On a roller conveyor, chain idlers run beside a 6 mm steel side plate, and each must be held at its distance from it. Measured from the plate's inner face, the near side of the idler's fixed inner ring, 24 mm outside and 16.2 mm inside, lies at 44.5 mm and the chain's middle at 53.7 mm. The chain goes up to half way round the idler and pulls it to one side with up to 4.4 kN when a roller jams. The inner edge of the chain's path has a radius of 28 mm about the idler's axis. Eleven per car, 132 a year.

The chain pulls 53.7 mm away from the plate, a moment of 236 N m. An M16 bolt alone, 13.5 mm across its thread root, would see over 900 MPa. So the bolt should only clamp, and a thick sleeve should take the bending.

The sleeve is turned from S235 bar, 50 mm in diameter with a 16.5 mm bore for the bolt, and welded to the plate. Its section modulus is 12,100 mm³, so the same moment gives 20 MPa. The wide foot also spreads the moment over more of the 6 mm plate.

Its 25 mm radius also stays inside the chain's path of 28 mm, so it cannot rub even a chain that runs out of line. The length of 44.5 mm sets the idler in line with the chain, and the flat end backs the inner ring. Both ends have 0.5 mm chamfers.

CAD program (FreeCAD, mm):

```python
"""Idler stand-off."""

import FreeCAD as App
import Part
from FreeCAD import Vector

DECK_X = 790
PLATE_T = 6
ROLLER_RIGHT = 706
STUB_FACE = 2
CHAIN_06B = (9.525, 6.35, 8.2, 5.72, 13.5, 5.3)
ROLLER_HUB_L = 25
CHAIN_X = ROLLER_RIGHT + STUB_FACE + ROLLER_HUB_L - CHAIN_06B[5] / 2
DECK_IDLER_W, DECK_IDLER_HOLE, STANDOFF_D = 18.3, 16.5, 50


def sleeve(d, bore, length, edge=0.5):
    r, s = d / 2, bore / 2
    body = Part.makeCylinder(r, length).cut(Part.makeCylinder(s, length + 2, Vector(0, 0, -1)))
    rims = [e for e in body.Edges if isinstance(e.Curve, Part.Circle)]
    return body.makeChamfer(edge, rims)


STANDOFF_L = DECK_X - PLATE_T - CHAIN_X - DECK_IDLER_W / 2


def make_idler_standoff():
    return sleeve(STANDOFF_D, DECK_IDLER_HOLE, STANDOFF_L)


result = make_idler_standoff()
Part.show(result)
```
